The lower jaw of a guitar capo bears on the back of a lacquered neck and needs a cushion that won't mark it. The jaw is 11 mm wide, with a flat face and edges rounded to 1 mm. From the cushion's centre, with x toward the jaw's tip, the metal ends at x = 13.2, and seen square to the face its two corners there are rounded to 3 mm.

A tongue stands along the middle of the face. It is 6 mm wide at its foot with sides leaning in 5°, 1.5 mm high at x = -12.5 and 0.6 mm at x = 6, and it runs out at x = 7. Below x = -16 it climbs steeply, so stay clear of that. On an ordinary neck the jaw isn't parallel to the strings: the gap closes by 5° toward the tip.

Expect 40 N in use and 70 N at worst, with sweat. One per capo, 100,000 capos a year.

Lacquer calls for something soft, so this is EPDM rubber of 50 Shore A, compression-moulded and glued to the jaw.

A groove in the underside fits over the tongue with 0.2 mm for glue. It locates the pad and carries sideways drag, and it opens through the pivot end because the tongue runs on there.

The pad is 24.5 mm long and 9.5 mm wide at its seat, so it stays inside the jaw's edges and stops short of the tongue's steep part. Its two square corners at the tip are the weak spot. They clear the jaw's rounded corners by only 0.1 mm, which a shift within the 0.2 mm glue gap can use up, and they overhang the rounded edge with about 0.5 mm of air beneath, where the pad can start to peel. Seen square to the face, they must be rounded to 2 mm.

The main shape choice answers the 5° error. The pad is 3.5 mm high at the pivot end and falls to 1.9 mm toward the tip, a slope of about 7°, which leaves the working face within about 2° of parallel. Large radii blend the slope into the flatter ends, so no ridge presses into the lacquer. The sides lean in 5° to leave the mould.

CAD program (CadQuery, mm):

```python
"""Neck pad."""

import math

import cadquery as cq

CORE_DRAFT = 5
INSIDE_R = 0.8
GLUE_GAP = 0.2
NECK_PAD = [(-12.5, 0, 0), (-11.3, 3.5, 0.5), (-4.5, 3.5, 30), (8, 1.9, 15), (11.5, 2, 0.8), (12, 0, 0)]
NECK_PAD_WIDTH = 9.5
JAW_TONGUE = [(-22, -1, 0), (-22, 5, 0), (-17, 1.7, 4), (6, 0.6, 1), (9, -1, 0)]
TONGUE_WIDTH, NECK_PAD_TAPER = 6, 5


def tapered_prism(corners, width, taper, gap=0):
    """A clockwise XZ outline of (x, z, radius) corners, with sides that lean in from the width at z = 0."""
    stock = width + 2 * gap + 2
    body = cq.Workplane("XZ", origin=(0, stock / 2, 0)).polyline([c[:2] for c in corners]).close()
    if gap:
        body = body.offset2D(gap, "intersection")
    body = body.extrude(stock)

    for (x0, z0, _), (x, z, r), (x1, z1, _) in zip(corners, corners[1:], corners[2:]):
        if r:
            convex = (x - x0) * (z1 - z) < (z - z0) * (x1 - x)
            corner = cq.selectors.NearestToPointSelector((x, 0, z))
            body = body.edges(corner).fillet(r + gap if convex else r - gap)

    # trapezoid across the width, long and tall enough for either outline
    low, high = -2, 6
    slope = math.tan(math.radians(taper))
    y_low = width / 2 + gap - low * slope
    y_high = width / 2 + gap - high * slope
    sides = (
        cq.Workplane("YZ", origin=(-30, 0, 0))
        .polyline([(-y_low, low), (y_low, low), (y_high, high), (-y_high, high)])
        .close()
        .extrude(60)
    )
    return body.intersect(sides)


def tongue(corners, taper, gap=0):
    """A key along X that narrows upward by the taper or, with a gap, the groove that takes it."""
    return (
        tapered_prism(corners, TONGUE_WIDTH, taper, gap)
        .edges("not |Y")
        .filter(lambda e: e.Center().z * taper > 1)
        .fillet(INSIDE_R)
    )


pad = tapered_prism(NECK_PAD, NECK_PAD_WIDTH, NECK_PAD_TAPER)

result = pad.cut(tongue(JAW_TONGUE, CORE_DRAFT, GLUE_GAP))
```
